Two sealed ball bearings, 25 x 52 x 15 mm, carry a wheel axle in a housing bored 52 mm. Their facing sides are nominally 28 mm apart, and this piece keeps the outer rings at that distance. A 31 mm sleeve turns with the axle inside it and is clamped between the inner rings, which it holds nominally 28 mm apart. The rings' solid faces begin at about 43 mm diameter. A lip in the housing and a retaining ring enclose the whole row, whose end float must stay under 0.1 mm although the housings vary in length. Side thrust from the wheel reaches 480 N. The space is closed. Ten vehicles a year, with four wheels each, need 40.

This is a plain ring under light thrust, turned from aluminium tube. A bore of 46 mm stays outside the bearings' seals and 7.5 mm clear of the turning sleeve all round. The outside is 51.8 mm, so the ring slides into the 52 mm bore without disturbing the bearing seats.

That leaves a wall of 2.9 mm and, between the chamfers, a face of 353 mm². At 480 N the pressure is 1.4 MPa, so strength decides nothing.

Length does. Holding every housing's lip and groove to a few hundredths would be dear, so the nominal 28 mm is faced to suit the housing it goes into. A ring turned to 28 mm would have nothing to spare for that: each bearing may be 0.12 mm narrow, which alone would leave 0.24 mm of float. With a retaining ring 0.07 mm thin and a housing 0.3 mm long, as ordinary turning allows, the gap grows by 0.61 mm. So the ring is turned 29 mm long, and then faced to the length that its own housing, bearings and retaining ring leave, less 0.05 mm. The sleeve on the axle is drawn at 28 mm. Its designer is asked to have it turned 29 mm long too, and faced to the same length as the ring within 0.05 mm, or the difference loads the balls sideways. Chamfers of 0.3 mm keep burrs off the bearing rings; the two that facing takes away, at bore and outside, are cut again. The ring stays bare: the space is closed, and facing would cut through an anodised layer.

CAD program (CadQuery, mm):

```python
"""Outer spacer, drawn as turned. Faced to suit its housing, so that the outer rings have under 0.1 of end float between lip and circlip."""

import cadquery as cq

BEARINGS = {"6205": (25, 33.6, 52, 15), "6804": (20, 23.8, 32, 7), "6803": (17, 19.9, 26, 5),
            "6802": (15, 17.9, 24, 5), "6801": (12, 14.9, 21, 5), "6800": (10, 12.9, 19, 5), "686": (6, 8.2, 13, 5)}  # bore, inner ring, outside, width
HUB_HOUSING = dict(d=66, flange_d=118, flange=10, length=63, lip=44, circle=100, bearings=(2, 45), spigot=(62, 5.5))

bore = HUB_HOUSING["lip"] + 2
outside = BEARINGS["6205"][2] - 0.2

stock = 1  # for facing; the faced end is chamfered again
length = HUB_HOUSING["bearings"][1] - HUB_HOUSING["bearings"][0] - BEARINGS["6205"][3] + stock
sleeve = (
    cq.Workplane("XY")
    .circle(outside / 2)
    .circle(bore / 2)
    .extrude(length)
    .edges("%CIRCLE")
    .chamfer(0.3)
)

result = sleeve
```
